This piece joins a robot's forearm housing to the elbow reducer and carries the joint's end stop.

Take z = 0 at the housing's face, on the elbow axis, with x rearward. The housing has a 32 mm pilot bore at least 4 mm deep, six M6 threads on a 57 mm circle starting at 30°, and a 6 mm dowel at 180° on that circle, standing 7 mm out. Its milled face ends at x = 31; beyond that lies a rough cast side at the same level, not to be touched.

The reducer seats at z = 16: flange 110 mm, pilot 78 × 4 mm, twelve M4 screws on 102 mm. Above z = 12 everything sits in a 116 mm bore. A cable sleeve of 24.08 mm presses in on the axis.

The arm carries a rubber pad, radius 60 to 78, z = 2 to 12, spanning 76°. The joint turns 260° and must stop 3° beyond each end; the stop centres on 169°. Torque reaches 215 N m, tilt 24 N m. Indoors; 100 a year.

Both faces need true pilots on one axis, and the stop juts out of the round, so this is milled from 6061 plate in two set-ups.

The body is a 114 mm disc, 1 mm clear in its bore, with a 32 mm spigot below and a 78 mm seat above. The M6 heads sink into the seat's floor, under the reducer. At 215 N m each carries 215 / 0.0285 / 6 = 1.26 kN. The dowel's slot is radial, so it only sets the angle and doesn't fight the spigot.

The stop's width follows from the circle: 360 - 76 - 266 = 18°. It reaches radius 70, overlapping the pad by 10 mm, and ends at z = 11, 1 mm below the arm. At 215 N m it takes about 3.3 kN; bending at its root, 17.8 mm wide and 11 thick, is about 45 MPa.

From x = 30 outward the underside is relieved by 3 mm to miss the cast side.

The model, in FreeCAD:

```python
"""Elbow adaptor. The housing's face is at z = 60 here, and the reducer's seat at z = 76."""

import math
import FreeCAD as App
import Part
from FreeCAD import Vector

LEAD_IN = 0.5
SLIP = 0.04
DOWEL = (6, 16, 9)
DOWEL_PLAY = 0.03


def polar(r, angle, z=0):
    return Vector(r * math.cos(math.radians(angle)), r * math.sin(math.radians(angle)), z)


def ring(d, count, first=0):
    return [polar(d / 2, first + 360 * k / count) for k in range(count)]


GEAR_FIXING = (102, 12, 4)      # circle, count, screw
GEAR_PILOT = (78, 4)            # diameter, length
SPIGOT_ROOM = 0.2
ARM_STEP = 72
DOG_R_OUT, DOG_ANGLE, DOG_HALF, DOG_ROOT, DOG_TOP = 70, 169, 9, 3.2, ARM_STEP - 1
ELBOW_SEAT = 76
ADAPTOR_D, ADAPTOR_PILOT, ADAPTOR_BORE, ADAPTOR_FLOOR = 114, 32, 24, ELBOW_SEAT - GEAR_PILOT[1] - SPIGOT_ROOM
ELBOW_BOLTS, ELBOW_DOWEL = ring(57, 6, 30), ring(57, 1, 180)
SEAM_Z = -31
BOX_HALF = 60
BOLT_CLEARANCE, BOLT_RECESS = 6.6, (11, 6.3)        # counterbore: diameter, depth
GEAR_TAP_DEPTH, GEAR_TAP_PITCH = 8.5, 0.7


def cylinder(d, z0, z1, at=Vector(0, 0, 0)):
    return Part.makeCylinder(d / 2, z1 - z0, Vector(at.x, at.y, z0))


def seat(d, mouth, floor):
    """A bore from z = mouth down to z = floor, with a lead-in."""
    lead_in = Part.makeCone(d / 2, d / 2 + 2 * LEAD_IN, 2 * LEAD_IN, Vector(0, 0, mouth - LEAD_IN))
    return [cylinder(d, floor, mouth), lead_in]


ADAPTOR_RELIEF = (-SEAM_Z - 1, 3)       # x where the relief starts, 1 short of the end of the housing's milled face; its depth, which clears the rough cast side
ADAPTOR_SPIGOT, ADAPTOR_SLOT = 4, DOWEL[1] - DOWEL[2] + 1      # length, depth


def dog_root(way):
    """The fillet between the disc and one flank: its end on the disc, its middle, its end on the flank."""
    flank = DOG_ANGLE + way * DOG_HALF
    reach = ADAPTOR_D / 2 + DOG_ROOT
    angle = flank + way * math.degrees(math.asin(DOG_ROOT / reach))
    centre = polar(reach, angle, BOX_HALF)
    on_disc = polar(ADAPTOR_D / 2, angle, BOX_HALF)
    on_flank = polar(math.sqrt(reach ** 2 - DOG_ROOT ** 2), flank, BOX_HALF)
    toward = (on_disc - centre) + (on_flank - centre)
    middle = centre + toward * (DOG_ROOT / toward.Length)
    return on_disc, middle, on_flank


def adaptor_dog():
    """The stop's dog, whose flanks are radial. It reaches in to the disc's centre."""
    centre = Vector(0, 0, BOX_HALF)
    disc_a, middle_a, flank_a = dog_root(-1)
    disc_b, middle_b, flank_b = dog_root(1)
    tip_a, tip, tip_b = [polar(DOG_R_OUT, DOG_ANGLE + way * DOG_HALF, BOX_HALF) for way in (-1, 0, 1)]
    edges = [
        Part.LineSegment(centre, disc_a).toShape(),
        Part.Arc(disc_a, middle_a, flank_a).toShape(),
        Part.LineSegment(flank_a, tip_a).toShape(),
        Part.Arc(tip_a, tip, tip_b).toShape(),
        Part.LineSegment(tip_b, flank_b).toShape(),
        Part.Arc(flank_b, middle_b, disc_b).toShape(),
        Part.LineSegment(disc_b, centre).toShape(),
    ]
    return Part.Face(Part.Wire(edges)).extrude(Vector(0, 0, DOG_TOP - BOX_HALF))


def adaptor_spigot():
    spigot = cylinder(ADAPTOR_PILOT - SLIP, BOX_HALF - ADAPTOR_SPIGOT, BOX_HALF)
    rim = [e for e in spigot.Edges if e.BoundBox.ZMax < BOX_HALF - ADAPTOR_SPIGOT + 0.01]
    return spigot.makeChamfer(LEAD_IN, rim)


def adaptor_relief():
    return Part.makeBox(ADAPTOR_D / 2 + 5 - ADAPTOR_RELIEF[0], ADAPTOR_D, ADAPTOR_RELIEF[1],
                        Vector(ADAPTOR_RELIEF[0], -ADAPTOR_D / 2, BOX_HALF))


def adaptor_slot():
    """For the dowel. It is radial, so that the dowel only clocks the adaptor."""
    x, r, half = ELBOW_DOWEL[0].x, (DOWEL[0] + DOWEL_PLAY) / 2, 0.5
    a = Vector(x - half, -r, BOX_HALF)
    b = Vector(x + half, -r, BOX_HALF)
    c = Vector(x + half, r, BOX_HALF)
    d = Vector(x - half, r, BOX_HALF)
    edges = [
        Part.LineSegment(a, b).toShape(),
        Part.Arc(b, Vector(x + half + r, 0, BOX_HALF), c).toShape(),
        Part.LineSegment(c, d).toShape(),
        Part.Arc(d, Vector(x - half - r, 0, BOX_HALF), a).toShape(),
    ]
    return Part.Face(Part.Wire(edges)).extrude(Vector(0, 0, ADAPTOR_SLOT))


body = cylinder(ADAPTOR_D, BOX_HALF, ELBOW_SEAT).fuse(adaptor_dog()).removeSplitter()
body = body.fuse(adaptor_spigot()).removeSplitter()

tools = seat(GEAR_PILOT[0], ELBOW_SEAT, ADAPTOR_FLOOR)
tools += seat(ADAPTOR_BORE, ADAPTOR_FLOOR, BOX_HALF - ADAPTOR_SPIGOT - 1)
tools += [adaptor_relief(), adaptor_slot()]

for at in ELBOW_BOLTS:
    tools.append(cylinder(BOLT_CLEARANCE, BOX_HALF - 1, ADAPTOR_FLOOR + 1, at))
    tools.append(cylinder(BOLT_RECESS[0], ADAPTOR_FLOOR - BOLT_RECESS[1], ADAPTOR_FLOOR + 1, at))

# Threads stand at their major diameter; a blind one has its core drilled three pitches deeper.
for at in ring(*GEAR_FIXING[:2]):
    thread_end = ELBOW_SEAT - GEAR_TAP_DEPTH
    tools.append(cylinder(GEAR_FIXING[2], thread_end, ELBOW_SEAT + 1, at))
    tools.append(cylinder(GEAR_FIXING[2] - GEAR_TAP_PITCH, thread_end - 3 * GEAR_TAP_PITCH, ELBOW_SEAT + 1, at))

for tool in tools:
    body = body.cut(tool)

result = body.removeSplitter()
Part.show(result)
```
